- Job: the suction mouth under a floor robot. It leads dirt up to the dust bin and carries the scraper behind the mouth.
- Datum: body centre and floor; x to the rear.
- Chassis: a recess with its roof at z = 17. From x = -33 to -25 its half-width grows from 72 to 96, then stays so to x = 22.5, plus 0.4 mm all round. Screws of 2.2 mm come down at x = -15, y = ±87 and x = 14, y = ±52.
- Duct above: 69 × 10.5 mm with round ends, at x = -14.2, in a pocket 80 × 22 mm, ringed by a 3 mm foam seal whose free face is at z = 20.
- Scraper: a V-shaped flange, 8.7 mm wide, with its upper face at z = 9.5. Screws at x = -2, y = 0 and ±37, and at x = -22.7, y = ±70. The flange is 1.2 mm thick; under it come a steel strip of 0.8 mm and the screws' pan heads, 1.8 mm high, down to z = 5.7.
- The flat belly around is at z = 10. Sills are 8 mm high.
- Load: 25 N rearward if a sill catches it.
- 60,000 a year.

Close to the floor for suction, yet able to ride over sills: these two pull against each other. The underside therefore starts flush with the belly at z = 10, slopes down to 7 at x = -10 and rises again. Beside the scraper, a sill meets a ramp of about 7°, not a step.

With the scraper's seat at z = 9.5 and pan heads, its outer screws would catch an 8 mm sill. Their heads would hang 2.3 mm too low for it and the ends of the steel strip 0.5 mm, and both lie ahead of x = -17.7, where the ramp comes down to 8. The seat is therefore at z = 10.5, 1 mm above the brief's, and the screws are countersunk ones, 2.2 × 6.5 mm, flush with the strip. The strip and heads end at z = 8.5, which clears the sill by 0.5 mm.

This asks something of two neighbours. The strip's designer is asked for countersinks of 90°, 4.4 mm wide at the lower face and right through the 0.8 mm; the heads are 1.1 mm high, and their last 0.3 mm sinks into the flange's holes. The scraper's designer is asked for a lip 1 mm longer, to reach as low as before. It should hang straight down to z = 7 before it leans forward, so that it clears the groove's front edge.

The mouth opens 73.5 × 16.8 mm in the sloping underside and tapers to the duct's 69 × 10.5 mm. Its area falls from 1,170 to 700 mm², so the air speeds up on its way and carries grit upward. The throat ends at z = 21, pressing 1 mm into the foam.

It is a single ABS moulding, a tray with 1.9 mm walls, open at the top. Four bosses take the screws from above, so none of these shows below.

A groove up to z = 10.5 takes the scraper's flange with 0.3 mm of play in front and 0.6 mm behind. Five more bosses stand along it, so the scraper can be changed from below. They end 0.3 mm under the recess's roof, and their holes leave 0.8 mm free beyond the screws' points. The edge gate is on the rear rim, hidden in the recess.

The part in CadQuery (millimetres):

```python
"""Nozzle."""

import math
import cadquery as cq

DRAFT = 0.7  # degrees
SMALL_PILOT = 1.7
SMALL_BOSS = 4.6
BELLY = 10
NOZZLE = [(-33, 72), (-25, 96), (22.5, 96)]
NOZZLE_TOP, CREASE_X, CREASE_Z = 17, -10, 7
NOZZLE_SCREWS = [(-15, 87), (14, 52)]
MOUTH_X, MOUTH_L, MOUTH_W = -17.5, 74, 18
INLET_X = -14.2
DUCT_L = 69
DUCT_W = 10.5
SCRAPER_X = -2
SCRAPER_HALF = 37
WING = 39
SWEEP = 32
SCRAPER_SEAT = 10.5  # the strip and its countersunk screws end 2 lower, clear of an 8 mm sill
SEAL_Z = 25
SEAL_T = 3
DOME_Z = 5.5


def sin(angle):
    return math.sin(math.radians(angle))


def cos(angle):
    return math.cos(math.radians(angle))


def both(*points):
    """The points and their mirror images on the left side."""
    return [(x, side * y) for x, y in points for side in (1, -1)]


def whole(half):
    """A right half's corners, closed by their mirror images."""
    return [*half, *[(x, -y) for x, y in reversed(half)]]


def level(z):
    return cq.Workplane("XY", origin=(0, 0, z))


def posts(d, places, root, tip):
    """Round bosses, d across at the tip."""
    high = tip - root
    post = cq.Solid.makeCone(d / 2 + high * math.tan(math.radians(DRAFT)), d / 2, high, cq.Vector(0, 0, root))
    return cq.Workplane("XY").pushPoints(places).eachpoint(lambda place: post.moved(place), True)


def holes(d, places, z0, z1):
    return level(z0).pushPoints(places).circle(d / 2).extrude(z1 - z0)


def across(points, half_width):
    """An outline in x and z, extruded to both sides."""
    return cq.Workplane("XZ").polyline(points).close().extrude(half_width, both=True)


WING_END = (SCRAPER_X - WING * sin(SWEEP), SCRAPER_HALF + WING * cos(SWEEP))
SCRAPER_SCREWS = [(SCRAPER_X, 0), *both((SCRAPER_X, SCRAPER_HALF), WING_END)]


def vee(front, back, beyond):
    """Corners of a band along the scraper's V, between two offsets from the line of its screws."""
    line = lambda d: whole([
        (WING_END[0] + d * cos(SWEEP) - beyond * sin(SWEEP), WING_END[1] + d * sin(SWEEP) + beyond * cos(SWEEP)),
        (SCRAPER_X + d, SCRAPER_HALF + d * math.tan(math.radians(SWEEP / 2))),
    ])
    return [*line(front), *line(back)[::-1]]


def nozzle_skin(inset):
    (x0, _), _, (x1, _) = NOZZLE
    top = NOZZLE_TOP + inset
    plan = cq.Workplane("XY").polyline(whole(NOZZLE)[::-1]).close()
    if inset:
        plan = plan.offset2D(-inset, "intersection")
    skin = plan.extrude(top - DOME_Z, taper=1.5).mirror("XY").translate((0, 0, top))
    return skin.intersect(
        across([(x0, BELLY + inset), (CREASE_X, CREASE_Z + inset), (x1, BELLY + inset), (x1, 30), (x0, 30)], 100)
    )


THROAT_SEAL_Z = SEAL_Z - 2 - SEAL_T
THROAT_TOP = THROAT_SEAL_Z + 1


def mouth(longer, wider):
    """Straight between the slots of the mouth and the duct."""
    return (
        level(CREASE_Z - 0.5)
        .pushPoints([(MOUTH_X, 0)])
        .slot2D(MOUTH_L + longer, MOUTH_W + wider, 90)
        .workplane(offset=THROAT_TOP - (CREASE_Z - 0.5))
        .pushPoints([(INLET_X, 0)])
        .slot2D(DUCT_L + longer, DUCT_W + wider, 90)
        .loft(ruled=True)
    )


room = (
    nozzle_skin(1.9)
    .cut(level(DOME_Z).polyline(vee(-7.2, 6, 6.2)).close().extrude(SCRAPER_SEAT + 1.8 - DOME_Z, taper=2))
    .cut(posts(SMALL_BOSS, SCRAPER_SCREWS, DOME_Z, NOZZLE_TOP - 0.3))  # just free of the recess's roof
    .cut(posts(SMALL_BOSS, both(*NOZZLE_SCREWS), DOME_Z, NOZZLE_TOP))
    .cut(level(DOME_Z).pushPoints(both((-3, 52))).rect(50, 1.2).extrude(NOZZLE_TOP - 1 - DOME_Z, taper=DRAFT))
)

throat = mouth(5.4, 5.6).intersect(
    across([(NOZZLE[0][0], BELLY + 1), (CREASE_X, CREASE_Z + 1), (NOZZLE[2][0], BELLY + 1), (0, 30), (-33, 30)], 60)
)

nozzle = (
    nozzle_skin(0)
    .cut(room)
    .union(throat)
    .cut(mouth(0, 0))
    .cut(level(DOME_Z).polyline(vee(-5.4, 4.2, 4.4)).close().extrude(SCRAPER_SEAT - DOME_Z))
    .cut(holes(SMALL_PILOT, SCRAPER_SCREWS, DOME_Z, NOZZLE_TOP - 1.2))
    .cut(holes(SMALL_PILOT, both(*NOZZLE_SCREWS), BELLY + 1.5, NOZZLE_TOP))
)

result = nozzle
```
